- Covers an upright worm where it meets its wheel, and holds an oil mist nozzle and a position sensor.
- Datum: the worm's axis at mid-height. "Inward" is toward the wheel, "out" is away from the machined wall that carries the guard.
- The wall's face is 101 mm behind the axis.
- Bearing blocks above and below the worm stand 280 mm apart.
- The worm's tip radius is 44 mm. The wheel is 30 mm thick, centred on the axis, and its teeth come within 36 mm of it.
- The sensor is M18 x 1 with two flat nuts, points at the wall, and sits 65 mm inward with its face 29 mm out.
- The nozzle has an M5 thread 4 mm long and sprays at the wall from 25 mm inward.
- Oil mist, no load. 30 a year.

The guard has to pass round the worm on the side away from the wheel, and then reach across the front of the mesh. One strip with two bends does that and forms the foot on the wall as well. I cut it by laser from 2 mm galvanised sheet, which needs no further coating in oil mist.

It is 278 mm high, so it clears each bearing block by 1 mm. Its walls stand 51 mm from the axis, 7 mm outside the worm's teeth. The front leg ends 85 mm inward, 20 mm past the sensor's axis, so that the sensor's nuts seat fully.

That leg also carries the two fittings at mid-height. An 18.5 mm hole lets the sensor be set in depth between its nuts. The nozzle screws straight into the sheet, where 2 mm gives two and a half turns, enough for a part of a few grams. Two M5 screws hold the foot, which turns away from the wheel so that a key reaches them.

CAD program (CadQuery, mm):

```python
"""Worm guard."""

import cadquery as cq

SHEET = 2
BACK_PAD = 70
HEAD_Z = 965
RING_OUTER_PCD = 790
WORM_MODULE, WHEEL_TEETH, WORM_D, WHEEL_X = 4, 210, 80, (156, 186)
WORM_AT = (sum(WHEEL_X) / 2, (WORM_MODULE * WHEEL_TEETH + WORM_D) / 2, HEAD_Z)
WORM_SPAN = 140
WORM_GUARD_R = 52
SENSOR_THREAD = 18
SCREW_HOLE = 5.5  # M5

MIST_NOZZLE = (-25, 0)
HEAD_SENSOR = (RING_OUTER_PCD / 2 - WORM_AT[1], 0)  # one of the wheel's screw heads stands before it when the wheel is in the middle of its swing
WORM_GUARD_SCREWS = [(WORM_GUARD_R + 13, z) for z in (-90, 90)]

foot, z = BACK_PAD + SHEET / 2 - WORM_AT[0], 1 - WORM_SPAN
low, high = WORM_GUARD_R - SHEET / 2, WORM_GUARD_R + SHEET / 2
back, front = foot - SHEET / 2, foot + SHEET / 2

guard = (
    cq.Workplane("XY")
    .polyline([
        (back, WORM_GUARD_R + 21), (back, low), (low, low), (low, -85),
        (high, -85), (high, high), (front, high), (front, WORM_GUARD_R + 21),
    ])
    .close()
    .extrude(-z, both=True)
)

# the inside radius of the bends is the sheet's thickness
for x, y, radius in [
    (front, high, SHEET), (back, low, 2 * SHEET),
    (low, low, SHEET), (high, high, 2 * SHEET),
]:
    guard = guard.edges(cq.selectors.NearestToPointSelector((x, y, 0))).fillet(radius)

side = cq.Workplane("YZ", origin=(WORM_GUARD_R - SHEET, 0, 0))
guard = guard.cut(side.pushPoints([HEAD_SENSOR]).circle((SENSOR_THREAD + 0.5) / 2).extrude(2 * SHEET))
guard = guard.cut(side.pushPoints([MIST_NOZZLE]).circle(5 / 2).extrude(2 * SHEET))
guard = guard.cut(
    cq.Workplane("YZ", origin=(foot - SHEET, 0, 0))
    .pushPoints(WORM_GUARD_SCREWS)
    .circle(SCREW_HOLE / 2)
    .extrude(2 * SHEET)
)

result = guard
```
